- Job: the working surface between a customer's bench and a 120 kg benchtop machine, with room for keyboard and mouse in front.
- Datum: bench surface, machine's centreline, machine's front edge.
- The machine covers 900 mm of width and runs 860 mm back from its front edge.
- It stands on five 50 mm feet: three 115 mm back, at 0 and ±350 mm; two 775 mm back, at ±275 mm. One foot may carry 700 N.
- Two cross supports, 50 mm wide, 30 mm high and 900 mm long, lie on the bench under those two rows, welded to the sheet.
- Keyboard: 426 x 166 mm, in front of the machine. Operators rest their wrists on the front edge.
- Bench bay: 1,050 mm wide, 1,250 mm deep.
- Wiped daily, dragged about, leased out. 200 a year.

The feet stand over the cross supports, so under the machine the sheet only has to spread their load and can be 1 mm thick. In front, two supports alone leave it too weak: from the front edge to the first support it spans 210 + 115 - 25 = 300 mm. By plate bending alone, 0.185 F b² / (E t³), a hand that leans on it with 100 N presses it down 8.6 mm; stretching takes off part of that, but the sheet still gives and drums under the keyboard. So a third cross support, again 50 x 30 x 900 mm, is asked of the supports' designer, to be welded in with its middle 60 mm in front of the machine. That leaves 125 mm free on either side of it, and 1.5 mm by the same sum. Stainless 304 needs no paint that wiping and sliding would wear off.

It is laser-cut and bent to 920 x 1,080 mm. That leaves 10 mm beside the machine and 210 mm in front, enough for the 166 mm keyboard behind the rounded edge. The top face lies at 31 mm, which is the 30 mm supports plus the sheet.

Sides and rear are turned down to the bench, which stiffens the edges and hides the supports. Wrists rest on the front, so it is rolled to a 12 mm inside radius at top and bottom and returns 24 mm underneath; the long cut edge lies hidden there.

The flanges stop short of each other at the corners, so each can be bent without meeting the next. This leaves bare cut edges at the two front corners, where the roll ends 4 mm inside the sides and the side flanges begin 16 mm behind the front. Left sharp, they can cut a hand that wipes there, so all cut edges and their corners are deburred and rounded to 0.3 mm while the sheet is still flat. The model below is the sheet alone, and the rounding stands in it as a note. The cross supports are pieces of their own; the third is still to be drawn, and no top should be made without it.

CAD program (build123d, mm):

```python
"""Steel top."""

from build123d import *

CUT = Mode.SUBTRACT


def pair(half, middle=0):
    return middle - half, middle + half


SHEET = 1.2
TOP_W, TOP_Y, TOP_H, TOP_T, TOP_NOSE = 920, (-210, 870), 31, 1, 12


def outline(corners, holes=()):
    """A sketch through corners (u, v), or (u, v, radius) where they are rounded."""
    with BuildSketch(mode=Mode.PRIVATE) as sketch:
        for ring, mode in [(corners, Mode.ADD), *((hole, CUT) for hole in holes)]:
            Polygon(*(c[:2] for c in ring), align=None, mode=mode)
            for u, v, radius in (c for c in ring if len(c) == 3):
                fillet(sketch.vertices().sort_by_distance((u, v, 0))[0], radius)
    return sketch.sketch


def prism(axis, corners, span, holes=(), mode=Mode.ADD):
    """Extrudes an outline along X (corners are y, z), Y (x, z) or Z (x, y)."""
    plane = {"X": Plane.YZ.offset(span[0]), "Y": Plane.XZ.offset(-span[1]), "Z": Plane.XY.offset(span[0])}[axis]
    extrude(plane * outline(corners, holes), amount=span[1] - span[0], dir=plane.z_dir, mode=mode)


def folded(path, t=SHEET):
    """The section of sheet that lies to the left of a path. Bends have an inner radius of t unless a corner gives one."""
    ways = [(Vector(*b[:2]) - Vector(*a[:2])).normalized() for a, b in zip(path, path[1:])]
    near, far = [], []
    for corner, before, after in zip(path, [ways[0], *ways], [*ways, ways[-1]]):
        across = (before + after) * (t / (1 + before.dot(after)))
        turn, radius = before.cross(after).Z, corner[2] if len(corner) == 3 else t
        radii = [(), ()] if abs(turn) < 1e-9 else [(radius + t,), (radius,)][::1 if turn > 0 else -1]
        near.append((*corner[:2], *radii[0]))
        far.append((corner[0] - across.Y, corner[1] + across.X, *radii[1]))
    return near + far[::-1]


x, gap, (front, rear) = TOP_W / 2, 4 * TOP_T, TOP_Y
# All cut edges and their corners are deburred and rounded to 0.3 before bending, which is left out here
with BuildPart() as top:
    prism("X", folded([(rear, 0), (rear, TOP_H), (front, TOP_H, TOP_NOSE), (front, 0, TOP_NOSE), (front + 2 * TOP_NOSE, 0)], TOP_T), pair(x - gap))
    prism("Y", folded([(x, 0), (x, TOP_H), (-x, TOP_H), (-x, 0)], TOP_T), (front + TOP_NOSE + gap, rear - gap))

result = top.part
```
